Design the small sleeve that seals and grips a PTFE tube, 3.175 mm outside and 1.6 mm inside, in a port of a solvent-bottle cap. A fastened tube must hold against a 10 N tug; with the nut slack it must slide through.

Measure from the port's floor, which is flat PTFE, 5.5 mm across, with a 3.3 mm hole. Fittings of this type allow 5.2 mm outside diameter. A nut comes down from above at 0.907 mm a turn. Its flat tip runs from 5.3 mm diameter in to 4.5 mm, where a cone starts that narrows to 3.4 mm at 17 degrees a side.

Strong fingers make the nut push with 310 N. Closing on the tube should take under 150 N, as the floor is soft, and the user should feel when to stop. Solvent vapour reaches the part, and it is autoclaved at 121 °C. Quantity: 40,000 a year, two per cap.

The soft floor decides the material. ETFE resists the solvents and closes at an estimated 100 to 140 N; stiffer PEEK would need more.

A flat face 5.1 mm across seals on the floor. The 3.2 mm bore lets the tube slide with 0.025 mm of play. Above a base 1.9 mm high, the nose tapers from 4.5 to 4.1 mm, which leaves 0.45 mm of wall at its tip. That taper is gentler than the nut's cone, so the cone meets the tip first and closes it by 0.4 mm on the diameter.

Then the nut's tip lands on the shoulder round the nose. The user feels it, and further torque no longer squeezes the tube. At 310 N the narrow shoulder will mark, so this is a wear part.

Turning from rod in one set-up keeps bore and nose true to each other, and the sealing face can be faced clean.

CAD program (CadQuery, mm):

```python
"""Ferrule."""

import cadquery as cq

FERRULE_D, FERRULE_H, FERRULE_BORE = 5.1, 3.2, 3.2  # 1/4-28 flangeless ferrule, snug on 1/8 inch tube
BASE_H = 1.9  # the nut's tip lands on this shoulder, which limits the squeeze
NOSE_D = 4.1  # thin enough for the nut to close it on the tube
CONE_D = 4.5

result = (
    cq.Workplane("XZ")
    .polyline([
        (FERRULE_BORE / 2, 0), (FERRULE_D / 2, 0), (FERRULE_D / 2, BASE_H), (CONE_D / 2, BASE_H),
        (NOSE_D / 2, FERRULE_H), (FERRULE_BORE / 2, FERRULE_H),
    ])
    .close()
    .revolve(360, (0, 0, 0), (0, 1, 0))
)
```
